The outer half of a toy dinosaur's right leg carries the toy's 5.4 N when it rocks onto one foot, and it holds a clip-on thigh shield and boot. From the hip axis, x rearward, y up and z outward from the joint with the inner half, the floor is at y = -109; the inner half brings 2.6 mm pegs, 3.5 mm long, at (-15, -101) and (7, -87), and 2.6 mm screws that reach z = 6.4 at (-15, -25), (0, 15) and (-1, -53). The shield has two hooks, 12.2 mm across their backs and 5 mm wide, that catch at z = 2.5 on the hip axis, and 2.5 mm pegs to z = 6.3 at (-17, -9) and (7, -17), while the boot's 1.8 mm nubs end at (11, -63.5, 8.5) and (9, -102, 7.6). Yearly need: 100,000.

A hollow half shell in ABS, with 2 mm walls, carries 5.4 N easily; the fittings shape it. All of them point along z, so a two-plate mould forms them.

At the hip a sleeve, 12.2 by 5.5 mm inside, runs from z = 12.4 down to 2.5. The shield's hooks pass through it and catch behind its inner end, out of sight. Two holes of 2.75 mm take the shield's pegs and stop it from turning.

The joint has three bosses with 2.0 mm pilot holes, 7 mm deep, for the screws, and two sockets in foot and ankle for the pegs. Screws come from the inner half, so none shows on this face.

The sole is flat for 60 mm, from x = -35 to 25, so that the toy also stands without boots. Two dimples with 45 degree flanks let the boot's nubs click in and slide out by hand.

The model, in build123d:

```python
"""Right leg outer.

The origin lies on the floor in the plane of the joint, 187 mm ahead of the hip axis and 109 mm below it.
The half is drawn with Z outward and mirrored at the end, so the finished piece lies on the side of -Z."""

import math
from functools import cache
from build123d import *

RIGHT = -1
HIP = (187, 109)
DRAFT, SLIGHT = 1.0, 0.6  # on walls; on ribs, posts and holes
SHELL = 2.0  # wall of the animal
WEB = 1.5  # wall of the hip sleeve inside the shell
SINK = 1.5  # bodies run this far past the parting plane and are trimmed there
TALL = 34  # reaches through any half shell
SEAM, SEAM_DEPTH = 0.8, 0.35  # engraved panel lines and wrinkles
NUB = 1.8  # armour clips on: its walls spring apart, and 45 degree nubs, this wide at the tip, drop into dimples of the skin
DEEP = 0.6
SLIP = 0.15
LEAD = 0.3  # lead-in chamfer
PEG, PEG_LENGTH, PEG_POST = 2.6, 3.5, 4.8
PILOT = 2.0
PILOT_BOSS = 5.2


def section(x, low, high, wide, below, above, sink, straight):
    """Half outline across X: low to high in Y and wide in Z. below, above: 2 is an ellipse, 4 is nearly square."""
    k0, k1 = (8 / 3 * (2 ** (-1 / n) - 0.5) for n in (below, above))
    mid, half, rise = (low + high) / 2, (high - low) / 2, wide + sink
    lean = min(math.tan(math.radians(2 * DRAFT)) * rise, 0.1 * half)
    down, up = min(straight, 0), max(straight, 0)
    lower = shifted([(low, -sink), (low + lean, k0 * rise - sink), (mid - k0 * half, wide)], down)
    upper = shifted([(mid + k1 * half, wide), (high - lean, k1 * rise - sink), (high, -sink)], up)
    flat, knots = ([(mid + down + k0 * half, wide), (mid + up - k1 * half, wide)], [1 / 3, 1 / 3, 2 / 3, 2 / 3]) if straight else ([], [0.5, 0.5])
    arch = Edge.make_bspline([(x, y, z) for y, z in lower + flat + upper], [0, 0, 0, 0, *knots, 1, 1, 1, 1], 3)
    return Wire([arch, Edge.make_line((x, high + up, -sink), (x, low + down, -sink))])


def domed(row, depth, keep):
    """Rows that close an end over depth; keep is the share of the height that stays at the tip."""
    x, low, high, wide, *full = row
    mid, half = (low + high) / 2, (high - low) / 2
    return [(x + depth * (1 - math.sqrt(1 - f * f)), mid - half * (keep + (1 - keep) * f), mid + half * (keep + (1 - keep) * f), wide * f, *full)
            for f in (0.1, 0.25, 0.4, 0.55, 0.7, 0.82, 0.92, 1)]


def evened(rows, count):
    """Rows at even steps on curves that pass through the given ones without overshooting."""
    steps = [math.hypot(b[0] - a[0], max(abs(v - u) for u, v in zip(a[1:4], b[1:4]))) for a, b in zip(rows, rows[1:])]
    rates = [[(v - u) / h for u, v in zip(a, b)] for a, b, h in zip(rows, rows[1:], steps)]
    slopes = [rates[0], *([2 * p * q / (p + q) if p * q > 0 else 0 for p, q in zip(a, b)] for a, b in zip(rates, rates[1:])), rates[-1]]
    out = []
    for i in range(count):
        s, k = i * sum(steps) / (count - 1), 0
        while k < len(steps) - 1 and s > steps[k]:
            s, k = s - steps[k], k + 1
        t, h = s / steps[k], steps[k]
        out.append([(1 + 2 * t) * (1 - t) ** 2 * a + t * (1 - t) ** 2 * h * p + t * t * (3 - 2 * t) * b + t * t * (t - 1) * h * q for a, b, p,
                    q in zip(rows[k], rows[k + 1], slopes[k], slopes[k + 1])])
    return out


class Form:
    """A sculpted half body: rows of (place, low, high, half width, fullness below, fullness above).

    start, end: (depth, keep) rounds that end. upright: the rows follow each other in Y, and low and high are in X.
    straight: the flank runs on at full width by so much past its middle, upward or, if negative, downward; armour slides on from the other side."""

    def __init__(self, rows, start=None, end=None, upright=False, count=18, straight=0):
        self.rows, self.start, self.end, self.upright, self.count, self.straight = rows, start, end, upright, count, straight

    @cache
    def __call__(self, grow=0.0):
        """The solid, grown or shrunk all round."""
        rows = []
        for k, row in enumerate(self.rows):
            a, b = self.rows[max(k - 1, 0)], self.rows[min(k + 1, len(self.rows) - 1)]
            low, high, wide = (grow * math.hypot(1, (b[i] - a[i]) / (b[0] - a[0])) for i in (1, 2, 3))
            rows.append((row[0], row[1] - low, row[2] + high, row[3] + wide, row[4], row[-1]))
        for way, how in ((1, self.start), (-1, self.end)):
            first, *rest = rows[::way]
            first = (first[0] - way * grow * (1 if how else -0.1), *first[1:])
            rows = ((domed(first, way * (how[0] + grow), how[1]) if how else [first]) + rest)[::way]
        solid = Solid.make_loft([section(*row, SINK - 0.17 * grow, self.straight) for row in evened(rows, self.count)])
        return solid.mirror(Plane(origin=(0, 0, 0), z_dir=(1, -1, 0))) if self.upright else solid


def sides(points, z=0.0, inset=0.0):
    """The edges round corners (x, y) or (x, y, radius), moved inward by inset."""
    spots = [Vector(p[0], p[1], z) for p in points]
    turn = math.copysign(1, sum(a.X * b.Y - b.X * a.Y for a, b in zip(spots, spots[1:] + spots[:1])))
    corners = []
    for k, p in enumerate(spots):
        u, v = (p - spots[k - 1]).normalized(), (spots[(k + 1) % len(spots)] - p).normalized()
        p = p + Vector(-u.Y - v.Y, u.X + v.X) * (turn * inset / (1 + u.dot(v)))
        if len(points[k]) == 2:
            corners.append([p])
            continue
        radius, half = points[k][2] - inset * turn * math.copysign(1, u.cross(v).Z), math.acos(u.dot(v)) / 2
        corners.append([p - u * radius * math.tan(half), p + (v - u).normalized() * radius * (1 / math.cos(half) - 1), p + v * radius * math.tan(half)])
    edges = []
    for corner, following in zip(corners, corners[1:] + corners[:1]):
        edges += [Edge.make_three_point_arc(*corner)] if len(corner) == 3 else []
        edges.append(Edge.make_line(corner[-1], following[0]))
    return edges


def outline(points, z=0.0, inset=0.0):
    """The flat face within those corners, looking up."""
    face = Face(Wire(sides(points, z, inset)))
    return face if face.normal_at().Z > 0 else -face


def prism(points, z0=-3.0, z1=TALL, draft=DRAFT, inset=0.0):
    """The outline at z0, narrowing by draft toward z1."""
    if not draft:
        return Solid.extrude(outline(points, z0, inset), (0, 0, z1 - z0))
    ends = (z0, inset), (z1, inset + abs(z1 - z0) * math.tan(math.radians(draft)))
    faces = [outline(points, *end) for end in ends]
    for a, b in zip(*(sides(points, *end) for end in ends)):
        if a.geom_type == GeomType.LINE:
            faces.append(Face(Wire.make_polygon([a @ 0, a @ 1, b @ 1, b @ 0])))
        else:
            faces.append(Face.revolve(Edge.make_line(a @ 0, b @ 0), math.degrees(a.length / a.radius), Axis(a.arc_center, (a % 0).cross(a % 0.5))))
    return Solid(Shell(faces))


def post(at, d, z0, z1, draft=DRAFT):
    """A round of diameter d at z0, narrowing by draft toward z1."""
    plane = Plane((*at, z0), x_dir=(0.6, 0.8, 0), z_dir=(0, 0, math.copysign(1, z1 - z0)))
    length = abs(z1 - z0)
    return Solid.make_cone(d / 2, d / 2 - length * math.tan(math.radians(draft)), length, plane) if draft else Solid.make_cylinder(d / 2, length, plane)


def band(points, width):
    """The outline of a strip along a line of points."""
    spots, left, right = [Vector(*p) for p in points], [], []
    for k, p in enumerate(spots):
        u = (p - spots[k - 1] if k else spots[1] - p).normalized()
        v = (spots[k + 1] - p).normalized() if k + 1 < len(spots) else u
        side = Vector(-u.Y - v.Y, u.X + v.X) * (width / 2 / (1 + u.dot(v)))
        left.append(((p + side).X, (p + side).Y))
        right.append(((p - side).X, (p - side).Y))
    return left + right[::-1]


def turned(at, profile):
    """A solid of revolution about Z through at, from corners (radius, z)."""
    plane = Plane((*at, 0), x_dir=(0.6, 0.8, 0), z_dir=(0.8, -0.6, 0))
    return Solid.revolve(Face(Wire.make_polygon([plane.from_local_coords(p) for p in profile])), 360, Axis((*at, 0), (0, 0, 1)))


def bore(at, d, z0, z1, draft=SLIGHT):
    """A hole that opens at z0 with a lead-in and ends at z1, where it is d across. A shallow one has no draft."""
    way, depth = math.copysign(1, z1 - z0), abs(z1 - z0)
    mouth = d / 2 + (depth * math.tan(math.radians(draft)) if depth > 3 else 0)
    return turned(at, [(0, z0 - way * 0.2), (mouth + LEAD + 0.2, z0 - way * 0.2), (mouth, z0 + way * LEAD), (d / 2, z1), (0, z1)])


def boss(at, d, z0=-4.0):
    """A post that stands on the inside of a shell and ends at z0, where it is d across."""
    return post(at, d, z0, TALL, -SLIGHT)


def rib(points, z0=-4.0):
    """A rib that stands on the inside of a shell and ends at z0, with that outline."""
    return prism(points, z0, TALL, -SLIGHT)


def dimples(places):
    """The seats of the armour's nubs, which bear on their flanks."""
    return [turned(at, [(0, z - depth - 0.2), (NUB / 2 - 0.2, z - depth - 0.2), (NUB / 2 + 2.5, z - depth + 2.5), (0, z - depth + 2.5)]) for at, (z, depth) in places.items()]


def pads(places):
    """Flats for dimples where the skin falls away."""
    return [post(at, 6.2, z - 3, z, 5) for at, (z, _) in places.items()]


def sockets(spots, d, depth=PEG_LENGTH + 1.5):
    return [bore(at, d, 0, depth) for at in spots]


def box(x0, x1, y0, y1):
    return [(x0, y0), (x1, y0), (x1, y1), (x0, y1)]


def shifted(points, dx, dy=0):
    return [(x + dx, y + dy, *rest) for x, y, *rest in points]


def engraving(form, grow, lines=(), panels=(), rings=()):
    """Seams along lines and rings (centre, diameter), and sunk panels, cut SEAM_DEPTH into the grown form."""
    stamps = [prism(points, draft=0) for points in [*(band(line, SEAM) for line in lines), *panels]]
    stamps += [turned(at, box(d / 2 - SEAM / 2, d / 2 + SEAM / 2, -3, TALL)) for at, d in rings]
    return Compound(stamps).cut(form(grow - SEAM_DEPTH)).solids()


@cache
def shell(skin, room, level=0.0):
    """Skin less room, trimmed at the parting plane."""
    with BuildPart() as half:
        add(skin)
        add(room, mode=Mode.SUBTRACT)
        split(bisect_by=Plane.XY.offset(level))
    return half.part


LEG = Form([(-2, 184, 206.5, 7.6, 2.5), (14, 183, 206.5, 7.8, 2.5), (27, 180.5, 206.3, 8, 2.5), (40, 179, 206, 8.5, 2.4), (49, 175.5, 203.5, 9.6, 2.3),
            (58, 161.5, 199, 11, 2.3), (68, 153.5, 194.5, 11.6, 2.3),
            (80, 152.8, 198, 11, 2.3), (95, 157.5, 208, 10.2, 2.4), (135, 161, 213, 9.9, 2.4)], end=(26, 0), upright=True, count=22)
FOOT = Form([(152, -9, 11.5, 5.4, 2.4), (171, -14, 17.3, 7.2, 2.4), (183, -16, 21, 8.3, 2.4), (200, -15, 16.5, 8.6, 2.4), (212, -11, 13, 6.6, 2.4)], start=(6, 0.5),
            end=(5, 0.7), count=16)
TOE_WEB, SOLE = 1.5, -0.05  # the soles are level with the floor at their parting
LEG_OUTLINE = box(140, 230, SOLE, 145)  # the sole is flat from heel to toe, so that the figure stands without its boots
LEG_WRINKLES = [[(151, y), (162, y - 2), (178, y + 3), (197, y + 11)] for y in (60, 63.5, 67, 70.5, 74)]
LEG_SCREWS = [(172, 84), (187, 124), (186, 56)]
LEG_PEGS = [(172, 8), (194, 22)]
SHIELD_PEGS, SHIELD_PEG_TIP = [(170, 100), (194, 92)], 6.3  # they locate the thigh shield
SLEEVE, SLEEVE_MOUTH, SLEEVE_END = (6.1, 2.75), 12.4, 2.5  # half sizes and ends of the sleeve at the hip that the shield's two hooks snap through
SHIN_NUB, FOOT_NUB = {(198, 45.5): (9.1, DEEP)}, {(196, 7): (8.2, DEEP)}  # they hold the boot


@cache
def leg_body():
    with BuildPart() as body:
        add(LEG())
        add(engraving(LEG, 0, LEG_WRINKLES), mode=Mode.SUBTRACT)
        add(FOOT())
        add(prism(LEG_OUTLINE), mode=Mode.INTERSECT)
        add(pads(SHIN_NUB))
        add(dimples(SHIN_NUB | FOOT_NUB), mode=Mode.SUBTRACT)
    return body.part


@cache
def leg_hollow():
    with BuildPart() as hollow:
        add(LEG(-SHELL))
        add(FOOT(-SHELL))
        add(rib(box(140, 230, -30, TOE_WEB + SHELL)), mode=Mode.SUBTRACT)
        add([boss(at, PEG_POST) for at in LEG_PEGS], mode=Mode.SUBTRACT)
    return hollow.part


def sleeve_outline(wall=0.0):
    length, height = (half + wall for half in SLEEVE)
    return shifted(box(-length, length, -height, height), *HIP)


@cache
def outer_leg_skin():
    with BuildPart() as skin:
        add(leg_body())
        add(prism(sleeve_outline(SHELL), 8, SLEEVE_MOUTH))
        add([prism(sleeve_outline(), SLEEVE_END - 0.1, TALL, -SLIGHT), *(post(at, PEG + SLIP, 3, TALL, 0) for at in SHIELD_PEGS)], mode=Mode.SUBTRACT)
    return skin.part


@cache
def outer_leg_room():
    with BuildPart() as room:
        add(leg_hollow())
        add([boss(at, PILOT_BOSS) for at in LEG_SCREWS] + [boss(at, PILOT_BOSS, SHIELD_PEG_TIP - 0.2) for at in SHIELD_PEGS], mode=Mode.SUBTRACT)
        add(rib(sleeve_outline(WEB), SLEEVE_END), mode=Mode.SUBTRACT)
        add(sockets(LEG_SCREWS, PILOT, 7) + sockets(LEG_PEGS, PEG + SLIP))
    return room.part


piece = shell(outer_leg_skin(), outer_leg_room())
side = RIGHT

with BuildPart() as part:
    add(piece)
    if side == RIGHT:
        mirror(about=Plane.XY, mode=Mode.REPLACE)

result = part.part
```
